A greenhouse robot drives on concrete with two wheels. On the same shaft, directly inboard of each, a smaller roller runs on a heating pipe, and the wheel's inner side then guides the robot along that pipe. This part is the wheel's tread.

- It sits on an aluminium wheel body, 168 mm in diameter and 45 mm wide.
- The rolling diameter must be 200 mm, to match the roller.
- The pipe is 51 mm thick. Its widest line passes 95.5 mm from the shaft's centre and may rub on the inner side.
- Load is 1 kN per wheel, with a driving torque of 34 N m and peaks of 100 N m.
- Wet concrete, and pipes at up to 60 °C. It should not mark the floor.
- 60 a year.

Polyurethane of 95 Shore A carries the load without much squash and stands rubbing on a warm pipe; its grip on wet concrete is to be tested. Sixty a year don't pay for a mould, so I turn the ring from cast tube.

It is 45 mm wide and about 16 mm thick. The bore is 168.15 mm, which leaves a thin, even gap for adhesive. Peak torque loads the bond by 100/0.084 = 1,190 N over some 22,700 mm², only 0.05 MPa, so no teeth or grooves are needed. Small chamfers in the bore help it onto the body.

The outer edges have 3 mm chamfers. They could not be much larger: the flat side ends at a radius of 97 mm, and the pipe rubs at 95.5 mm. It must meet the flat, since a slope there would let the wheel climb.

CAD program (CadQuery, mm):

```python
"""Floor tyre."""

import cadquery as cq

WHEEL_D = 200
WHEEL_W = 45
WHEEL_CENTRE_D = 168
BOND_LINE = 0.15  # on the diameter: the adhesive is 0.075 thick all round


def revolved(*points):
    """A round piece about z, from the (diameter, z) points of its section."""
    return (
        cq.Workplane("XZ")
        .polyline([(d / 2, z) for d, z in points])
        .close()
        .revolve(360, (0, 0, 0), (0, 1, 0))
    )


d = WHEEL_D
hub_d = WHEEL_CENTRE_D
width = WHEEL_W

seat = hub_d + BOND_LINE
result = revolved(
    (seat + 2, 0),
    (d - 6, 0),
    (d, 3),
    (d, width - 3),
    (d - 6, width),
    (seat + 2, width),
    (seat, width - 1),
    (seat, 1),
)
```
